This piece closes the left side of a circuit breaker's front housing and carries its control plug; 600 a year, indoors. Positions: x outward from the centre plane, y back from the panel's front, z up from the floor.

The front panel's rear face is at y 3, with M6 bolts at x 364, z 157 and 793. The top cover's underside is at z 873, with M6 bolts at x 362, y 35 and 171. Its front lip hangs behind the panel at y 3 to 6, down to z 826 and out to x 384.5. Three M8 bolts at y 152, z 250, 440 and 794 pull it onto spacers at x 388.5. A Ø30 shaft at y 150, z 205 ends at x 387. The truck's rail reaches z 99; behind y 181 a barrier reaches the cover.

The plug, centred inside at y 70, z 640, has ribs of 68 x 259 mm that pass outward, and M5 screws from inside at y 76, z 497 and 783.

Panel and cover both need something to bolt to, so the side is a sheet with two flanges, one behind the panel and one under the cover. I take 3 mm S235, laser cut, folded and powder coated. At this volume a press tool would not pay.

The sheet's outer face is at x 391.5, and both flanges reach in to x 348. The front flange stops at z 824 and the top one starts at y 12, so the two never meet in the corner, each folds freely and both clear the cover's lip. The bolts find self-clinching M6 nuts in Ø8.7 holes, because nobody can hold a nut once the housing is shut.

The plug's window is 76 x 266 mm, about 4 mm clear of the ribs all round. Its two screws go into threads tapped in the sheet. The M8 holes are Ø9, and a Ø34 hole stands opposite the shaft's end.

The part in build123d (millimetres):

```python
"""Left side. The program's x runs to the right from the centre plane, so this piece lies at negative x; side_sheet is its mirror image."""

import math
from functools import cache
from build123d import *

SIDES = (-1, 1)
RIGHT = (1, 0, 0)
LEFT = (-1, 0, 0)
BACK = (0, 1, 0)
UP = (0, 0, 1)
DOWN = (0, 0, -1)
CLEAR = {3: 3.4, 4: 4.5, 5: 5.5, 6: 6.6, 8: 9, 10: 11, 12: 13.5, 16: 17.5}  # clearance holes, ISO 273 medium
CLINCH_HOLE = 8.7  # for an M6 self-clinching nut
TOP, SKIN = 876, 3
PANEL_BOLT_KEY = (364, 793)
PANEL_BOLT_SIDE = (364, 157)
SIDE_X, SIDE_LOW, SIDE_BACK, SIDE_FLANGE_X = 391.5, 101, 180, 348
SIDE_BOLTS = [(152, z) for z in (250, 440, 794)]
TOP_BOLTS_SIDE = [(362, 35), (362, 171)]
COVER_LOW = 826
JACK = (150, 205)
JACK_D = 30
WAYS = 16
WAY_PITCH = 16
PLUG_Y = 70
PLUG_Z = 640
PLUG_SCREWS = [(PLUG_Y + 6, PLUG_Z + s * 143) for s in SIDES]
LOW = (Align.CENTER, Align.CENTER, Align.MIN)


def outline(corners):
    """A face through corners (u, v) or (u, v, radius)."""
    edges, ends = [], []
    for before, here, after in zip([corners[-1], *corners], corners, [*corners[1:], corners[0]]):
        p = Vector(*here[:2])
        if len(here) < 3:
            ends.append((p, p))
            continue
        a, b = (Vector(*before[:2]) - p).normalized(), (Vector(*after[:2]) - p).normalized()
        half = math.acos(a.dot(b)) / 2
        ends.append((p + a * (here[2] / math.tan(half)), p + b * (here[2] / math.tan(half))))
        edges.append(Edge.make_three_point_arc(ends[-1][0], p + (a + b).normalized() * (here[2] / math.sin(half) - here[2]), ends[-1][1]))
    edges += [Edge.make_line(a[1], b[0]) for a, b in zip(ends, [*ends[1:], ends[0]]) if (a[1] - b[0]).length > 1e-6]
    face = Face(Wire(edges))
    return face if face.normal_at().Z > 0 else -face


def folded(path, t, r=None):
    """The section of a sheet t thick that lies left of path, with inside radius r."""
    r = r or t
    ways = [(Vector(*b) - Vector(*a)).normalized() for a, b in zip(path, path[1:])]
    near, far = [], []
    for p, a, b in zip(path, [ways[0], *ways], [*ways, ways[-1]]):
        q = Vector(*p) + Vector(-a.Y - b.Y, a.X + b.X) * (t / (1 + a.dot(b)))
        turn = a.cross(b).Z
        radii = ((), ()) if abs(turn) < 1e-9 else ((r + t,), (r,)) if turn > 0 else ((r,), (r + t,))
        near.append((*p, *radii[0]))
        far.append((q.X, q.Y, *radii[1]))
    return outline(near + far[::-1])


def drill(points, way, d, depth, mode=Mode.SUBTRACT):
    with Locations(*[facing(p, way) for p in points]):
        Cylinder(d / 2, depth, align=LOW, mode=mode)


def facing(point, way):
    """A place whose z points that way."""
    return Location(Plane(origin=point, x_dir=RIGHT if way[0] == 0 else BACK if way[1] == 0 else UP, z_dir=way))


@cache
def side_sheet():
    with BuildPart() as sheet:
        extrude(Plane.XY.offset(SIDE_LOW) * folded([(SIDE_FLANGE_X, SKIN), (SIDE_X, SKIN), (SIDE_X, SIDE_BACK)], SKIN), COVER_LOW - 2 - SIDE_LOW)
        top = folded([(SIDE_X, COVER_LOW - 2), (SIDE_X, TOP - SKIN), (SIDE_FLANGE_X, TOP - SKIN)], SKIN)
        extrude(Plane.XZ.offset(-SIDE_BACK) * top, SIDE_BACK - 4 * SKIN)
        drill([(x, SKIN, z) for x, z in (PANEL_BOLT_KEY, PANEL_BOLT_SIDE)], BACK, CLINCH_HOLE, SKIN)
        drill([(*p, TOP - SKIN) for p in TOP_BOLTS_SIDE], DOWN, CLINCH_HOLE, SKIN)
        drill([(SIDE_X, *p) for p in SIDE_BOLTS], LEFT, CLEAR[8], SKIN)
        drill([(SIDE_X, *JACK)], LEFT, JACK_D + 4, SKIN)
    return sheet.part


with BuildPart() as sheet:
    add(side_sheet().mirror(Plane.YZ))
    with BuildSketch(Plane.YZ.offset(-SIDE_X)):
        with Locations((PLUG_Y, PLUG_Z)):
            RectangleRounded(76, WAYS * WAY_PITCH + 10, 4)  # for the secondary contacts
    extrude(amount=SKIN, mode=Mode.SUBTRACT)
    drill([(-SIDE_X, *p) for p in PLUG_SCREWS], RIGHT, 5, SKIN)

result = sheet.part
```
